We need the uprights for the base frame of a wafer etcher. The frame is 750 mm wide, 650 mm deep and 446 mm high. Measure from its underside and outer corner.

- Rails of 28.6 mm square tube meet each upright from two sides, at 0 to 28.6 mm and at 417.4 to 446 mm, flush with its outer faces.
- It stands on a 9.5 mm plate above the machine's leg. At the rear, roof posts of 69.9 x 28.6 mm stand on its head.
- Flat covers lie on both outer faces, with M5 screws at heights of 14.3, 223 and 431.7 mm. On the end face they are 14.3 mm from the corner. On the side face, choose between 13 and 19 mm.

Filled, the machine weighs 193 kg. If it rocks on two opposite legs, one upright carries half, about 950 N. Alkaline wash water can reach it. Four per machine, 48 a year.

One upright should fit all four corners, carry 950 N and take covers on two faces. I saw it 446 mm long from 28.6 mm square S235 tube, the rails' own size, so the faces come flush. Alkali eats aluminium; steel only needs a powder coat.

The wall is 3.2 mm. Beside two screw holes about 260 mm² remain, so the stress is 950 / 260 = 4 MPa and load does not set the wall. The screws do. A thread cut in the wall would have only four turns, so the six holes are 7 mm for blind rivet nuts. They are countersunk to 10 mm, which lets the covers lie flat.

The nuts reach 10.5 mm inward. With both rows on the middle of their faces, their ends would pass 0.4 mm apart. I put the side row 17.3 mm from the corner, 3 mm off the middle, which leaves 3.3 mm.

The holes are symmetrical about mid-height, so the post can be turned over or round for the other corners.

CAD program (OpenSCAD, mm):

```openscad
// Corner post.

$fn = 96;
eps = 0.01;

RIVET_NUT_M5 = [7, 10];  // countersunk rivet nut: hole, head
BASE_Z = 190;
RAIL_Z = 636;
TUBE = 28.575;
TUBE_WALL = 3.2;
TUBE_R = 4;
UPPER_Z = RAIL_Z - TUBE / 2;
CABINET_Z = (BASE_Z + RAIL_Z) / 2;
COVER_ROW = UPPER_Z - CABINET_Z;
SIDE_SCREW_IN = 3;


// In a frame tube's wall; z points out of it.
module rivet_nut_hole(size) {
    hole_r = size[0] / 2;
    head_r = size[1] / 2;
    rotate_extrude()
        polygon([
            [0, -TUBE_WALL - eps],
            [hole_r, -TUBE_WALL - eps],
            [hole_r, hole_r - head_r],
            [head_r + eps, eps],
            [0, eps]
        ]);
}

module rounded_square(w, r) {
    offset(r = r)
        square(w - 2 * r, center = true);
}

// A hollow section whose middle lies on the origin.
module box_tube(length) {
    linear_extrude(height = length, center = true)
        difference() {
            rounded_square(TUBE, TUBE_R);
            rounded_square(TUBE - 2 * TUBE_WALL, TUBE_R - TUBE_WALL);
        }
}


difference() {
    box_tube(RAIL_Z - BASE_Z);
    for (k = [-1, 0, 1]) {
        translate([0, -TUBE / 2, k * COVER_ROW])
            rotate([90, 0, 0])
                rivet_nut_hole(RIVET_NUT_M5);
        translate([-TUBE / 2, SIDE_SCREW_IN, k * COVER_ROW])
            rotate([0, -90, 0])
                rivet_nut_hole(RIVET_NUT_M5);
    }
}
```
